The housing is the core of a round clock insert that passes through a glass pane. Datum: the pane's front face, on the insert's axis.

- Pane: 4 thick, hole 78. The insert is clamped to it with about 100 N, and a 50 N rearward pull may be added.
- Movement: 56 x 56 x 16, corners R4, front face 4.7 behind the datum, with an 8 mm nose 1 high. It must go in without screws and not turn.
- Dial: 74.4 across, 0.8 thick, back face 3.5 behind; a notch 3.2 x 0.8 at three o'clock.
- Lens: 80 across, inner face 5.5 in front.
- Bezel: bore 87; three lugs reach in to radius 42.8, 2.0 in front, their front faces sloping 45 degrees forward and outward.
- Rear cup: three 2.2 thread-forming screws at radius 34.5, at twelve o'clock and 20 degrees below three and nine. It seats 13.7 behind, and the screws reach 8 further forward.

The wall round the dial is seen. 20,000 a year.

So many fits in one piece call for a moulding, in white ABS since its wall frames the dial.

The spigot is 77 across, 1 less than the hole. A flange, 1.5 thick where it bears, rests on the glass out to radius 42.6. Its edge then slopes at 45 degrees to 43.3, so the bezel's lugs catch by 0.5 and sit 0.15 sprung. The wall runs forward to carry the lens at 5.5.

Behind a 1.2 floor, two hooks 8 wide catch the case by 0.6. Over 16.2 of length, and 1.2 thick at the root, that strains them about 1.5 x 1.2 x 0.6 / 16.2² = 0.4%. Windows through the floor let the core form their barbs without slides. Two ribs, 36 long, stop the case from turning.

Three bosses, 4.8 across and 9 high with 1.75 pilots, take the screws, and a 3 mm key fits the dial's notch.

CAD program (OpenSCAD, mm):

```openscad
// Housing.

$fn = 96;

BOARD_W = 41;
PANE_T = 4;
PANE_HOLE = 78;
WALL = 1.5;
THIN_WALL = 1.2;
ROOT_R = 0.4;
DRAFT = 1;
PLAY = 0.2;
SLOPE = tan(DRAFT);
BEZEL_D = 90;
BEZEL_H = 8.5;
BEZEL_LIP = 1;
LUG_DEEP = 0.7;
LUG_Z = 2;
LUG_PRESS = 0.15;
LUG_R = BEZEL_D / 2 - WALL - LUG_DEEP;
LENS_T = 2;
LENS_Z = BEZEL_H - BEZEL_LIP - LENS_T;
FLANGE_R = BEZEL_D / 2 - WALL - PLAY;
FLANGE_T = 3;
SPIGOT_R = PANE_HOLE / 2 - 0.5;
SPIGOT_WALL = 1;
DIAL_T = 0.8;
KEY_W = 3;
KEY_DEEP = 0.8;  // a notch in the dial's rim at three o'clock keeps twelve upright
CASE_W = 56;
CASE_D = 16;
NOSE_D = 8;
BACK_ROOM = 0.3;  // the cup seats on the bosses, clear of the movement
RECESS_Z = -(BOARD_W + PANE_T) / 2;
BACK_Z = RECESS_Z + WALL + BACK_ROOM;
FLOOR_Z = BACK_Z + CASE_D;
DIAL_Z = FLOOR_Z + THIN_WALL;
HOOK_W = 8;
HOOK_BARB = 0.8;
HOOK_NOSE = 2.2;
HOOK_WINDOW = 2.2;
HOOK_X = CASE_W / 2 + PLAY;
HOOK_Z = BACK_Z - PLAY;
RIB_L = 36;
RIB_T = 1.2;
RIB_H = 3;
BOSS_D = 4.8;
BOSS_H = 9;
BOSS_PILOT = 1.75;
BOSS_R = 34.5;
BOSS_ANGLES = [90, 200, 340];
eps = 0.01;

bore = SPIGOT_R - SPIGOT_WALL;
step = LUG_R - PLAY;
ramp = LUG_Z - PLAY - LUG_PRESS;
side = HOOK_X;
ledge = HOOK_Z;
tip = ledge - HOOK_NOSE;
hook_root = side + SLOPE * (DIAL_Z - ledge);


// The arc that rounds corner p, from the side toward a to the side toward b.
function root_arc(a, p, b, r = ROOT_R, steps = 12) =
    let (
        u = (a - p) / norm(a - p),
        v = (b - p) / norm(b - p),
        half = acos(u * v) / 2,
        centre = p + (u + v) / norm(u + v) * r / sin(half),
        from = p + u * r / tan(half) - centre,
        to = p + v * r / tan(half) - centre
    )
    [for (i = [0 : steps])
        let (w = from * (steps - i) + to * i) centre + r * w / norm(w)];


// A list of [x, z], as wide as given at z = root, and narrowing down to z = tip.
module drafted_bar(profile, width, root, tip) {
    wide = width / 2 + SLOPE * eps;
    half = width / 2 - SLOPE * (root - tip + eps);
    intersection() {
        rotate([90, 0, 0])
            linear_extrude(2 * width, center = true)
                polygon(profile);
        rotate([90, 0, 90])
            linear_extrude(2 * BEZEL_D, center = true)
                polygon([[-wide, root + eps], [wide, root + eps],
                         [half, tip - eps], [-half, tip - eps]]);
    }
}


// The room under a hook's barb, open through the housing's floor.
module hook_window() {
    drafted_bar([
        [side - HOOK_WINDOW, DIAL_Z + eps], [side - HOOK_WINDOW, DIAL_Z],
        [side - HOOK_BARB, ledge], [side, ledge],
        [hook_root, DIAL_Z], [hook_root, DIAL_Z + eps]
    ], HOOK_W, DIAL_Z, tip);
}


module hook() {
    drafted_bar([
        [hook_root, DIAL_Z], [side, ledge], [side - HOOK_BARB, ledge],
        [side - HOOK_BARB, ledge - 0.5], [side + 0.2, tip], [side + 1, tip],
        [side + WALL, DIAL_Z]
    ], HOOK_W, DIAL_Z, tip);
}


// floor, the white wall round the dial, and the flange that bears on the pane
module shell() {
    rotate_extrude($fn = 360)
        polygon([
            [NOSE_D / 2 + PLAY, FLOOR_Z],
            [SPIGOT_R + SLOPE * FLOOR_Z, FLOOR_Z],
            each root_arc([SPIGOT_R + SLOPE * FLOOR_Z, FLOOR_Z], [SPIGOT_R, 0], [step, 0]),
            [step, 0],
            [step, ramp],
            [FLANGE_R, ramp + FLANGE_R - step],
            [FLANGE_R, FLANGE_T],
            [FLANGE_R - SPIGOT_WALL, FLANGE_T],
            [step - THIN_WALL, WALL],
            each root_arc([step - THIN_WALL, WALL],
                          [SPIGOT_R + 2 * SLOPE * LENS_Z, WALL],
                          [SPIGOT_R + SLOPE * LENS_Z, LENS_Z]),
            [SPIGOT_R + SLOPE * LENS_Z, LENS_Z],
            [bore + SLOPE * LENS_Z, LENS_Z],
            [bore + SLOPE * DIAL_Z, DIAL_Z],
            [NOSE_D / 2 + PLAY, DIAL_Z]
        ]);
}


module key() {
    translate([bore - KEY_DEEP, -KEY_W / 2, DIAL_Z - eps])
        cube([2 * KEY_DEEP, KEY_W, DIAL_T + eps]);
}


module rib() {
    inset = RIB_H * tan(DRAFT / 2);
    translate([0, 0, eps])
        mirror([0, 0, 1])
            linear_extrude(RIB_H + eps, scale = [1 - 2 * inset / RIB_L, 1 - 2 * inset / RIB_T])
                square([RIB_L, RIB_T], center = true);
}


// A boss that hangs from z = 0, with its pilot hole and the round edge at its root.
module boss() {
    end = [BOSS_D / 2 - SLOPE * BOSS_H, -BOSS_H];
    arc = root_arc(end, [BOSS_D / 2, 0], [BOSS_D, 0]);
    rotate_extrude()
        polygon([
            [BOSS_PILOT / 2 + 0.04, -BOSS_H],
            end,
            each arc,
            [arc[len(arc) - 1][0], eps],
            [BOSS_PILOT / 2 - 0.04, eps],
            [BOSS_PILOT / 2 - 0.04, 0]
        ]);
}


union() {
    difference() {
        shell();
        for (angle = [0, 180])
            rotate(angle) hook_window();
    }
    key();

    for (angle = [0, 180])
        rotate(angle) hook();

    // ribs keep the movement from turning
    for (y = [-1, 1] * (side + RIB_T / 2))
        translate([0, y, FLOOR_Z]) rib();

    for (angle = BOSS_ANGLES)
        rotate(angle) translate([BOSS_R, 0, FLOOR_Z]) boss();
}
```
